- Closes a port in a robot's housings. At five of the seven ports a fitter takes it out to screw in a gauge and find an axis's zero.
- Ports: M10 × 1.5, in flat faces at least 20 mm wide. The thinnest wall is 10 mm, and moving parts lie behind it.
- Keeps out dust, oil mist and weld spatter; there is no pressure behind it.
- Has to come out with a plain screwdriver, even after years under paint and dirt.
- Seven per robot, so 2,800 a year.

At 2,800 a year a small threaded plug belongs on a bar lathe, and free-cutting steel 11SMnPb30 keeps its cycle short. One milled cut across the head finishes it.

The thread end is 8 mm long, 2 mm less than the thinnest wall, so it can't touch what moves behind. Its last 3 mm under the head is relieved to 7.6 mm. Without that the thread would run out before the head and hold it off the face; with it the head seats flat, which is enough against dust and spatter. It isn't enough against oil mist, which can creep under bare metal and along the thread. So the cap goes in with a soft, non-setting sealant on its thread, renewed each time it has been out; that still lets a screwdriver loosen it.

The head is 22 mm across and 6 mm high, so it covers the port's edge well and can be turned by hand once loose. The slot runs right across it, 2.5 mm wide and 2.5 mm deep. A wide screwdriver gets a long lever there, and dirt can be scraped out at either end.

CAD program (CadQuery, mm):

```python
"""Zeroing cap."""

import cadquery as cq

CAP_D = 22
CAP_HIGH = 6
CAP_THREAD = 10
CAP_LENGTH = 8
CAP_RELIEF = 3
CAP_SLOT = 2.5


def zeroing_cap_blank():
    root = CAP_THREAD / 2 - 1.2
    return [
        (0, -CAP_LENGTH),
        (CAP_THREAD / 2 - 1, -CAP_LENGTH),
        (CAP_THREAD / 2, -CAP_LENGTH + 1),
        (CAP_THREAD / 2, -CAP_RELIEF),
        (root, -CAP_RELIEF),
        (root, 0),
        (CAP_D / 2, 0),
        (CAP_D / 2, CAP_HIGH - 1),
        (CAP_D / 2 - 1, CAP_HIGH),
        (0, CAP_HIGH),
    ]


# Goes in with a soft, non-setting sealant on its thread, against oil mist
cap = cq.Workplane("XZ").polyline(zeroing_cap_blank()).close().revolve(360, (0, 0), (0, 1))
slot = cq.Workplane("XY").workplane(offset=CAP_HIGH).rect(CAP_D + 2, CAP_SLOT).extrude(-CAP_SLOT)

result = cap.cut(slot)
```
